This gear wheel has to turn around a fixed plastic bridge that stands inside it, and drive a pinion that starts on top of the bridge. Heights count from the wheel's underside.

- Bridge: coaxial, up to 7.0 mm across, with its shoulder at 3.75 mm. A nose 3.2 mm across rises from there to 4.05 mm, and the driven pinion rests on it.
- Driving pinion: 11 teeth, module 0.3, 20 degrees, shift +0.5, axis 9 mm away. Tooth force 54 N at stall, 640 rpm at the wheel.
- Driven pinion: coaxial, 9 teeth, module 0.4, shift +0.5. From 4.05 to 5.55 mm it is turned down to 3.8 mm, leaving tooth stubs. It takes 0.40 N m.
- On the driving pinion's axis a gear 6.85 mm across turns from 1.85 mm up, and one of 14.8 mm from 6.7 mm up.
- Yearly need: 200,000.

The teeth must sit low and the pinion joint high, with the bridge between them, so the wheel becomes a bell. It has 49 teeth with a shift of -0.5, 15 mm over the tips, on a rim 1.5 mm thick that stays under the gear at 1.85 mm.

The bell is 7.8 mm inside, at least 0.4 mm clear of the bridge's side, and 9.6 mm outside. The 0.9 mm wall leaves 9 - 4.8 - 3.4 = 0.8 mm to the neighbouring gear. Its roof starts 0.3 mm above the bridge's shoulder, is 1.5 mm thick and ends at 5.55 mm, below the large gear.

The roof's hole copies the pinion's nine stubs, 0.02 mm tight. At stall they carry 400 / 1.7 = 235 N on about 5.4 mm² of flank, or 44 MPa if shared evenly.

I make it of 16MnCr5: turned from bar, hollowed in a second chucking, broached, hobbed and case-hardened.

The part in build123d (millimetres):

```python
"""Second wheel. A bell that covers the deck's bridge."""

import math
from collections import namedtuple
from build123d import *

Gear = namedtuple("Gear", "module teeth shift tip_d pressure_angle backlash", defaults=(20, 0.02))
WHEEL_2 = Gear(0.3, 49, -0.5, 15, backlash=0.05)
PINION_2 = Gear(0.4, 9, 0.5, 4.7)
FACE_1 = 1.2
FACE_2 = 1.5
STUB_2_D = 3.8
STUB_GRIP = 0.02
BUSH_L = 2
BELL_D, BELL_ROOM_D, BELL_TOP = 9.6, 7.8, 1.5
GEAR_GAP = 0.35
DECK_Z0 = 20.4
BRIDGE_TOP_Z = 28
GEAR_1_Z = DECK_Z0 + BUSH_L
WHEEL_2_Z = GEAR_1_Z + FACE_1 + GEAR_GAP
UP = (Align.CENTER, Align.CENTER, Align.MIN)


def polar(radius, angle):
    return radius * math.cos(math.radians(angle)), radius * math.sin(math.radians(angle))


def level(z):
    return Plane.XY.offset(z)


def root_d(gear):
    return gear.module * (gear.teeth - 2.5 + 2 * gear.shift)


def toothed(gear, turn=0, tip_d=None, grip=0):
    """Involute teeth, the first centred `turn` degrees from +X. tip_d cuts them down to stubs, and grip thins them."""
    alpha, pitch_r = math.radians(gear.pressure_angle), gear.module * gear.teeth / 2
    base_r, root_r, tip_r = pitch_r * math.cos(alpha), (root_d(gear) - grip) / 2, ((tip_d or gear.tip_d) - grip) / 2
    thickness = gear.module * (math.pi / 2 + 2 * gear.shift * math.tan(alpha)) - gear.backlash - grip

    def half_angle(r):
        roll = math.acos(min(base_r / r, 1))
        return math.degrees(thickness / 2 / pitch_r + math.tan(alpha) - alpha - math.tan(roll) + roll)

    radii = [root_r + (tip_r - root_r) * k / 4 for k in range(5)]
    step = 360 / gear.teeth
    with BuildSketch() as sketch:
        with BuildLine():
            for middle in (turn + k * step for k in range(gear.teeth)):
                rise = [polar(r, middle - half_angle(r)) for r in radii]
                fall = [polar(r, middle + half_angle(r)) for r in reversed(radii)]
                Spline(rise)
                ThreePointArc(rise[-1], polar(tip_r, middle), fall[0])
                Spline(fall)
                ThreePointArc(fall[-1], polar(root_r, middle + step / 2), polar(root_r, middle + step - half_angle(root_r)))
        make_face()
    return sketch.sketch


room_h = BRIDGE_TOP_Z - WHEEL_2_Z
with BuildPart() as part:
    extrude(toothed(WHEEL_2), FACE_2)
    Cylinder(BELL_D / 2, room_h + BELL_TOP, align=UP)
    chamfer(part.edges().sort_by(Axis.Z)[-1], 0.5)
    Cylinder(BELL_ROOM_D / 2, room_h, align=UP, mode=Mode.SUBTRACT)
    extrude(level(room_h) * toothed(PINION_2, tip_d=STUB_2_D, grip=STUB_GRIP), BELL_TOP, mode=Mode.SUBTRACT)

result = part.part
```
